Gas tries to turn the turbine's fixed nozzle rings inside their shell. Eight long rods, one to each eighth of the circle, key them. We want 96 rods a year, and they must come out for service after years of heat.

Each lies in a straight 30 mm hole, drilled from the shell's rear face and leaning 14.2 degrees toward the shaft. From that face, along the hole: M36 x 4 thread for the first 51 mm; floor at 2,114 mm. On its way the hole crosses the grooves of all the rings, whose segments have notches at least 30.5 mm wide. The farthest, the first nozzle's, has one rail from 1,910 to 1,937 mm and another that ends at 2,100 mm. That segment pushes sideways with about 60 kN, the highest load of all.

Only the rear face can be reached, and nothing may stand out from it. The shell is steel and runs at up to about 480 °C in air.

The rod is a plain turned bar, 29.8 mm in diameter and 2,090 mm long, so it slides through the 30 mm hole and the notches. Its end tapers by 3 mm a side over 8 mm, to find the next land after each groove.

An M36 head, 36 mm long, holds it in. An 18 mm hexagon socket in the head lets it be screwed in below the face and drawn out again from the rear.

Stainless 310 does not scale at 480 °C, which would lock a rod in its hole. It grows more than the shell, by 2,090 mm x 0.000004 x 450 K = 3.8 mm; the tip has 18 mm to the floor.

The rod ends inside the first nozzle's groove, so only the land behind holds it there. The nearer rail pushes 13 mm beyond that land: 60 kN x 13 mm / 2,600 mm³ = 300 MPa in bending. That exceeds what 310 bears when hot, so the rod needs a stronger steel before service.

The part in OpenSCAD (millimetres):

```openscad
// Turbine lock rod.

$fn = 96;

length = 2090;
d = 30;  // a nozzle segment presses on its rod with 60 kN
thread = 36;

r = d / 2 - 0.1;
head_r = thread / 2 - 0.05;

// Hexagon socket
across = thread / 2;  // across flats
depth = 0.4 * thread;

eps = 0.01;

// Radius and place along the rod, from its threaded head.
module rod_section() {
    polygon([
        [head_r - 2, 0],
        [head_r, -2],
        [head_r, -thread],
        [r, -thread - 2],
        [r, 8 - length],
        [r - 3, -length],
        [0, -length],
        [0, 0]
    ]);
}

module rod_socket() {
    translate([0, 0, -depth])
        linear_extrude(depth + eps)
            circle(r = across / 2 / cos(30), $fn = 6);
}

module rod() {
    difference() {
        rotate_extrude() rod_section();
        rod_socket();
    }
}

// The rod lies along x, with its head's face at the origin.
rotate([90, 0, 90]) rod();
```
